Fingers must be kept out of the pulley pocket in the underside of an end block, 42 mm long and 49 wide, at either end of a moving bridge. From the face where the block meets its rail, the pocket runs from 3 to at most 39 mm and is up to 34.6 mm wide, a support already closes it as far as 9 mm and must not be touched, and M3 threads stand ready 38 mm out and 20 mm to each side of the middle; a push of 20 N from below is to be expected. Eighty a year are wanted, removable for work on the belt.

A flat plate under the block is enough, since a push from below presses it against the block's cheeks. I laser-cut it from 1 mm 5052-H32, then tumble and anodise it.

It starts at 10 mm, which leaves 1 mm to the support, too little for a finger. It ends flush with the block at 42 mm and so covers the longest pocket. Its width of 48 mm stays 0.5 mm inside the block on each side.

With 20 N in the middle of the 34.6 mm opening, the stress is 20 x 34.6/4 over 32 x 1/6, or 32 MPa, far below yield. Two 3.4 mm holes for M3 screws at the outer end hold it, and come undone from below. The corners are rounded to 2 mm.

CAD program (CadQuery, mm):

```python
"""Pulley guard."""

import cadquery as cq

CLEAR = {2.5: 2.9, 3: 3.4, 4: 4.5, 5: 5.5, 6: 6.6}  # clearance holes
EDGE_R = 2
BLOCK_L = 42
GUARD_X = (10, BLOCK_L)
GUARD_W = 48
GUARD_T = 1
GUARD_SCREWS = [(38, -20), (38, 20)]

guard = (
    cq.Workplane("XY")
    .center(sum(GUARD_X) / 2, 0)
    .rect(GUARD_X[1] - GUARD_X[0], GUARD_W)
    .extrude(GUARD_T)
    .edges("|Z")
    .fillet(EDGE_R)
)
guard = guard.cut(
    cq.Workplane("XY").pushPoints(GUARD_SCREWS).circle(CLEAR[3] / 2).extrude(GUARD_T)
)

result = guard
```
